- The fixed planet carrier of a crawler's final drive. It holds back 6,100 N m at stall.
- Datum: its joint with the spindle, heights outward from there. The joint also clamps a bearing shim of 150 diameter.
- Spindle: eight M12 screws on a radius of 46, 30° either side of each planet; four 12 mm dowels stand out 12, on a radius of 58, midway between planets.
- Four planets on a radius of 58: 66.8 across, 42 wide, with a 1 mm washer on each side and 0.4 of play, from height 14.
- Their pins step from 36 through 35 to 30, largest towards the spindle.
- In the middle: a turning sleeve of 35 through the joint, a sun of 57.2, and from height 59.5 a hub of 72.
- Room: ring gear teeth at 176 diameter; the next stage starts at 69.5.
- Runs in gear oil; 200 a year.

Each pin carries 6,100 / (4 x 0.058) = 26 kN. Held at one end it would lean and tip its planet, so the carrier is a cage with a cheek at both ends. It is one piece of 42CrMo4 bar, turned, with four windows milled through the side. Pin seats, dowel holes and threads are made in one clamping, which keeps them true to each other.

The outside is 170, 3 mm inside the ring gear's teeth. Windows of 80 x 44.4 let planet and washers in sideways, and leave four pillars. The floor is 14 thick, for the M12 threads. The outer cheek is 9.6, where a pin presses with 13,000 / (30 x 9.6) = 45 MPa.

By friction the screws hold 8 x 59 kN x 0.12 x 46 mm = 2,600 N m. The dowels take the rest, in holes of 12.03 that slide over them.

The floor's bore is 40, for the sleeve. Above it 76 clears sun and hub.

The part in CadQuery (millimetres):

```python
"""Output carrier. Screwed and dowelled to the spindle: their joint lies at z = 34, and z points outward."""

import math
import cadquery as cq

MODULE = 2
RING_TEETH = 90
OUTPUT_SUN = 26
OUTPUT_PLANETS = 4
OUTPUT_PLANET = (RING_TEETH - OUTPUT_SUN) // 2
OUTPUT_ORBIT = MODULE * (OUTPUT_SUN + OUTPUT_PLANET) / 2
RING_TIP_R = 88
BEARING_W = 18
BEARING_Z = -9
BEARING_GAP = 6
BEARING_TOP = BEARING_Z + 2 * BEARING_W + BEARING_GAP
SHIM_T = 1
OUTPUT_W = 42
GEAR_PLAY = 0.4
SPINDLE_FACE = BEARING_TOP + SHIM_T
SPINDLE_WAY = 40
OUTPUT_Z = 48
OUTPUT_CAGE = (SPINDLE_FACE, OUTPUT_Z, OUTPUT_Z + OUTPUT_W + 2 * SHIM_T + GEAR_PLAY, 102)
OUTPUT_PIN = (36, 35, 30)
OUTPUT_WINDOW = (80, 26)
WINDOW_R = 9
OUTPUT_CARRIER_R = 85
OUTPUT_CARRIER_BORE = 76
CARRIER_SCREW = 12
CARRIER_SCREW_R = 46
CARRIER_SCREW_ANGLE = 30
CARRIER_CLAMP_HOLE, CARRIER_CLAMP_R = 8, 76
CARRIER_DOWEL = 12
DOWEL_L = 24
DOWELS = 4
DOWEL_HOLE_L = DOWEL_L / 2 + 0.5
CARRIER_DOWEL_HOLE = CARRIER_DOWEL + 0.03


def polar(radius, angle, centre=(0, 0)):
    return (centre[0] + radius * math.cos(math.radians(angle)), centre[1] + radius * math.sin(math.radians(angle)))


def half_section(points):
    """Half the section of a round piece, from (radius, z) corners."""
    return cq.Workplane("XZ").polyline(points).close()


def carrier_screws():
    return [polar(CARRIER_SCREW_R, 360 * k / OUTPUT_PLANETS + way * CARRIER_SCREW_ANGLE) for k in range(OUTPUT_PLANETS) for way in (-1, 1)]


def carrier_dowels():
    """Between the pins. They carry the torque that the screws' friction does not hold."""
    return [polar(OUTPUT_ORBIT, 360 * (k + 0.5) / DOWELS) for k in range(DOWELS)]


def carrier_clamps():
    return [polar(CARRIER_CLAMP_R, 360 * (k + 0.5) / OUTPUT_PLANETS) for k in range(OUTPUT_PLANETS)]


def planet_room(cage, window, orbit_r, pin):
    """What is cut out of a carrier for the planet on +x: its window, and the two seats of its pin."""
    (bottom, floor, roof, top), (width, inner_end), (foot, _, stub) = cage, window, pin
    room = (
        cq.Workplane("YZ", origin=(inner_end, 0, (floor + roof) / 2))
        .rect(width, roof - floor)
        .extrude(RING_TIP_R)
        .edges("|X")
        .fillet(WINDOW_R)
    )
    foot_seat = cq.Workplane("XY", origin=(orbit_r, 0, bottom)).circle(foot / 2).extrude(floor - bottom)
    stub_seat = cq.Workplane("XY", origin=(orbit_r, 0, roof)).circle(stub / 2).extrude(top - roof)
    return room.union(foot_seat).union(stub_seat)


def cage_rim(radius, bottom, top):
    return [(radius - 1, bottom), (radius, bottom + 1), (radius, top - 1), (radius - 1, top)]


bottom, floor, _, top = OUTPUT_CAGE
carrier = half_section([(SPINDLE_WAY / 2, bottom), *cage_rim(OUTPUT_CARRIER_R, bottom, top), (OUTPUT_CARRIER_BORE / 2, top), (OUTPUT_CARRIER_BORE / 2, floor), (SPINDLE_WAY / 2, floor)]).revolve(360, (0, 0, 0), (0, 1, 0))

room = planet_room(OUTPUT_CAGE, OUTPUT_WINDOW, OUTPUT_ORBIT, OUTPUT_PIN)
for k in range(OUTPUT_PLANETS):
    carrier = carrier.cut(room.rotate((0, 0, 0), (0, 0, 1), 360 * k / OUTPUT_PLANETS))

joint = cq.Workplane("XY", origin=(0, 0, bottom))
carrier = (
    carrier
    .cut(joint.pushPoints(carrier_screws()).circle(CARRIER_SCREW / 2).extrude(floor - bottom))  # M12
    .cut(joint.pushPoints(carrier_dowels()).circle(CARRIER_DOWEL_HOLE / 2).extrude(DOWEL_HOLE_L))
    .cut(joint.pushPoints(carrier_clamps()).circle(CARRIER_CLAMP_HOLE / 2).extrude(top - bottom))  # hold it on the mill's table
)

result = carrier
```
